- Where a cylinder bracket is bolted to a gripper's frame, M10 screws pass right through a square steel tube, 80 × 80 × 4 mm. This part keeps the tube from being crushed.
- The screw's head pulls the bracket onto one wall of the tube; its nut, 16 mm across flats, is on the opposite side.
- The wall at the nut may be drilled to suit the part, which must stay put when the screw is out. The wall at the bracket has only the screw's hole.
- Clamping force: 30 kN per screw, kept up under a cylinder that pushes and pulls with 4.7 kN.
- 3,200 a year.

The force should run from nut to bracket without bending a tube wall. So the sleeve passes through the wall at the nut, ends flush with it, and stands on the inside of the wall at the bracket. That makes it 80 − 4 = 76 mm long. The nut then bears on the sleeve.

The bore is 11 mm, the normal clearance for M10. With 20 mm outside, the section is 219 mm², so 30 kN gives 137 MPa, well within S355. The end also covers the full 16 mm of the nut's flats.

S355 tube is sawn to length and deburred; at 3,200 a year no other step pays. It welds to the frame without preheating. The saw cuts must be square, as a slanted end would bend the screw.

The model, in build123d:

```python
"""Beam sleeve."""

import math
from functools import cache
from typing import NamedTuple
from build123d import *

PITCH = {3: 0.5, 4: 0.7, 5: 0.8, 6: 1, 8: 1.25, 10: 1.5, 12: 1.75, 16: 2, 20: 2.5, 24: 3}  # ISO 261 coarse
CLEARANCE = {3: 3.4, 4: 4.5, 5: 5.5, 6: 6.6, 8: 9, 10: 11, 12: 13.5, 16: 17.5, 20: 22, 24: 25}  # ISO 273
COUNTERBORE = {4: 8, 5: 10, 6: 11, 8: 15, 10: 18, 12: 20, 16: 26, 20: 33, 24: 50}
WAYS = {"+X": (1, 0, 0), "-X": (-1, 0, 0), "+Y": (0, 1, 0), "-Y": (0, -1, 0), "+Z": (0, 0, 1), "-Z": (0, 0, -1)}


class Side(NamedTuple):
    """A face that looks along an axis. Spots on it are (y, z), (x, z) or (x, y), counted from its centre."""
    way: str
    at: float
    centre: tuple = (0, 0)
    lean: float = 0  # about y

    @property
    def normal(self):
        return Vector(WAYS[self.way]).rotate(Axis.Y, self.lean)

    def point(self, spot=(0, 0)):
        xyz = [self.centre[0] + spot[0], self.centre[1] + spot[1]]
        xyz.insert("XYZ".index(self.way[1]), self.at)
        return Vector(xyz).rotate(Axis.Y, self.lean)

    def plane(self, spot=(0, 0)):
        across = Vector(0, 1, 0) if self.way[1] == "X" else Vector(1, 0, 0).rotate(Axis.Y, self.lean)
        return Plane(self.point(spot), across, self.normal)

    def place(self, spot=(0, 0)):
        return self.plane(spot).location

    def out(self, by):
        return self._replace(at=self.at + by * (1 if self.way[0] == "+" else -1))

    def back(self, by=0):
        """The face on the other side of a wall of that thickness."""
        return self.out(-by)._replace(way=("-" if self.way[0] == "+" else "+") + self.way[1])

    def about(self, *centre):
        return self._replace(centre=centre)


class Holes(NamedTuple):
    """Drilled holes. tap: depth of thread; head: diameter and height of a counterbore above the side."""
    side: Side
    spots: tuple
    d: float
    depth: float
    tap: float = 0
    head: tuple = ()
    ream: bool = False
    through: bool = False
    fine_pitch: float = 0

    @property
    def pitch(self):
        return self.fine_pitch or PITCH[self.d]


class Bolts(NamedTuple):
    """A screwed joint: the heads bear on the side, sunk so far, and the thread starts grip below it."""
    side: Side
    spots: tuple
    size: int
    length: float
    grip: float
    sunk: float = 0
    wall: float = 0  # of the tapped piece, where the thread goes right through

    @property
    def clear(self):
        head = (COUNTERBORE[self.size], self.sunk) if self.sunk else ()
        return Holes(self.side, self.spots, CLEARANCE[self.size], self.grip, head=head, through=True)

    @property
    def tapped(self):
        face, pitch = self.side.out(-self.grip), PITCH[self.size]
        if self.wall:
            return Holes(face, self.spots, self.size, self.wall, tap=self.wall, through=True)
        tap = math.ceil(self.length - self.grip + 1.6 * pitch)
        return Holes(face, self.spots, self.size, tap + math.ceil(2 * pitch), tap=tap)


def grid(first, second):
    return tuple((u, v) for u in first for v in second)


def outline(side, corners, smooth=False):
    """A sketch on a side: a closed spline, or a polygon whose corners may carry a radius."""
    plane = side.plane()
    points = [plane.to_local_coords(side.point(c)) for c in corners]
    points = [Vector(p.X, p.Y) for p in points]
    with BuildSketch(plane) as sketch:
        with BuildLine():
            if smooth:
                add(Edge.make_spline(points, periodic=True, parameters=list(range(len(points) + 1))))
            else:
                Polyline(points, close=True)
        make_face()
        for point, corner in zip(points, corners):
            if len(corner) > 2:
                fillet(sketch.vertices().sort_by_distance(point)[0], corner[2])
    return sketch.sketch.face()


def oblong(u0, u1, v0, v1, radius=0):
    return tuple((u, v, radius) if radius else (u, v) for u, v in ((u0, v0), (u1, v0), (u1, v1), (u0, v1)))


def spin(corners, side=Side("+Z", 0), mode=Mode.ADD):
    """Revolves corners (radius, height above the side) about the side's normal."""
    plane = side.plane()
    revolve(side.place() * outline(Side("-Y", 0), corners), Axis(plane.origin, plane.z_dir), mode=mode)


def tube(bore, d, low, high, mode=Mode.ADD):
    spin(oblong(bore / 2, d / 2, low, high), mode=mode)


BEAM = 80
BEAM_WALL = 4
GRIP_HALF = 360
FOOT_CLEVIS = 46
CYLINDER_PIVOT = (415, GRIP_HALF - FOOT_CLEVIS)
BRACKET_T = 15
BRACKET_FACE = Side("+Y", GRIP_HALF + BRACKET_T, (CYLINDER_PIVOT[0], 0))
BRACKET_BOLTS = Bolts(BRACKET_FACE, grid((-36, 36), (96, 140)), 10, 110, BRACKET_T)
SLEEVE_D = 20


@cache
def make_ring(bore, d, width, low=0):
    with BuildPart() as part:
        tube(bore, d, low, low + width)
    return part.part


result = make_ring(CLEARANCE[BRACKET_BOLTS.size], SLEEVE_D, BEAM - BEAM_WALL, BEAM_WALL - BEAM)
```
